- The fixed core of a drone's outrunner motor: it carries the stator and both bearings. Heights are from the top face of the motor mount.
- Mount: 60 mm across, 22 mm pilot bore, 2.5 mm deck. Four M4 x 10 screws come up on a 30 mm circle, at 45° to the arm. Three air windows lie at radius 23, 7 mm wide and 36° long between end centres, at 40°, -40° and 135° from the outward direction.
- Bearings: 8 x 19 x 6 mm, lower faces at -2 and 16.
- Stator: 25 mm bore, underside at 8, 18 mm high. A 2 mm dowel at radius 16, straight outward, sets its angle to the mount.
- Coils hang 2.7 mm below the stator, outside radius 20.
- Three phase leads leave toward the hub, under the rotor.
- Loads: 81 N of thrust upward, through the lower bearing; 3 N m of torque.
- Outdoors; 960 a year.

The two bearing seats must share one axis, so this is a turned piece in 6061 with both seats cut in one chucking. Between them the bore narrows to 16.5 mm, which leaves a 1.26 mm shoulder for each bearing. Thrust pushes the lower bearing up against its shoulder, so the bonding compound doesn't carry it.

The column is 25 mm, less a glue gap, and has 3 mm of wall round the upper bearing. Below it a 37 mm boss rises to 8 mm. It seats the stator, stays inside the hanging coils, and gives the M4 screws 7.5 mm of thread. The flange is 3 mm thick and as wide as the mount.

The pilot is 2 mm high and 0.05 mm under its bore. The mill then cuts the air windows to match the mount's, an 18 mm notch for the phase leads, the threads, and the dowel hole right through, so one dowel can set both the stator and the mount.

The model, in FreeCAD:

```python
"""Motor base."""

import math
import FreeCAD as App
import Part
from FreeCAD import Vector

EDGE = 0.3  # broken edges
LEAD_IN = 0.5
MOUNT_D = 60
AIR_R, AIR_W, AIR_ARC, AIR_ANGLES = 23, 7, 36, (-40, 40, 135)  # cooling windows
BOLT_R = 15  # 4 x M4 on a 30 circle
PILOT_D, PILOT_H, PILOT_PLAY = 22, 2, 0.05
BASE_T, BOSS_D, COLUMN_D = 3, 37, 25
BASE_NOTCH_X, BASE_NOTCH_W = -19, 18
DOWEL_X = 16
DOWEL_D = 2
BEARING_D = 19
BEARING_W = 6
BEARING_Z, SEAT_PLAY = (-PILOT_H, 16), 0.02  # the seats leave 0.01 to 0.03 for retaining compound
COLUMN_TOP, COLUMN_BORE = BEARING_Z[1] + BEARING_W, 16.5
STATOR_Z = 8
BOND = 0.04  # glue gap on the diameter


def polar(r, angle):
    return Vector(r * math.cos(math.radians(angle)), r * math.sin(math.radians(angle)), 0)


def half_section(points):
    """A turned piece's section, as (radius, z)."""
    corners = [Vector(r, 0, z) for r, z in points]
    return Part.Face(Part.makePolygon(corners + corners[:1]))


MOTOR_BOLTS = [polar(BOLT_R, a) for a in (45, 135, 225, 315)]


def air_windows():
    windows = []
    inner, outer = AIR_R - AIR_W / 2, AIR_R + AIR_W / 2
    for angle in AIR_ANGLES:
        start, end = angle - AIR_ARC / 2, angle + AIR_ARC / 2
        outline = Part.Wire([
            Part.Arc(polar(outer, start), polar(outer, angle), polar(outer, end)).toShape(),
            Part.Arc(polar(outer, end), polar(AIR_R, end) + polar(AIR_W / 2, end + 90), polar(inner, end)).toShape(),
            Part.Arc(polar(inner, end), polar(inner, angle), polar(inner, start)).toShape(),
            Part.Arc(polar(inner, start), polar(AIR_R, start) + polar(AIR_W / 2, start - 90), polar(outer, start)).toShape(),
        ])
        windows.append(Part.Face(outline).extrude(Vector(0, 0, BASE_T)))
    return windows


def base_notch():
    """Lets the phase leads out under the bell."""
    length = MOUNT_D / 3
    notch = Part.makeBox(length, BASE_NOTCH_W, BASE_T, Vector(BASE_NOTCH_X - length, -BASE_NOTCH_W / 2, 0))
    upright = [e for e in notch.Edges if abs(e.CenterOfMass.z - BASE_T / 2) < 1e-6]
    return notch.makeFillet(3, upright)


pilot, column, seat, bore = (PILOT_D - PILOT_PLAY) / 2, (COLUMN_D - BOND) / 2, (BEARING_D + SEAT_PLAY) / 2, COLUMN_BORE / 2
low, high = BEARING_Z[0] + BEARING_W, BEARING_Z[1]
base = half_section([
    (seat + EDGE, -PILOT_H), (pilot - EDGE, -PILOT_H), (pilot, EDGE - PILOT_H), (pilot, 0), (MOUNT_D / 2 - EDGE, 0), (MOUNT_D / 2, EDGE),
    (MOUNT_D / 2, BASE_T - EDGE), (MOUNT_D / 2 - EDGE, BASE_T), (BOSS_D / 2, BASE_T), (BOSS_D / 2, STATOR_Z), (column, STATOR_Z),
    (column, COLUMN_TOP - LEAD_IN), (column - LEAD_IN, COLUMN_TOP), (seat + EDGE, COLUMN_TOP), (seat, COLUMN_TOP - EDGE), (seat, high),
    (bore, high), (bore, low), (seat, low), (seat, EDGE - PILOT_H)]).revolve(Vector(0, 0, 0), Vector(0, 0, 1), 360)
for window in air_windows():
    base = base.cut(window)
base = base.cut(base_notch())
for bolt in MOTOR_BOLTS:
    base = base.cut(Part.makeCylinder(4 / 2, STATOR_Z, bolt))
base = base.cut(Part.makeCylinder(DOWEL_D / 2, STATOR_Z, Vector(DOWEL_X, 0, 0)))

result = base.removeSplitter()
Part.show(result)
```
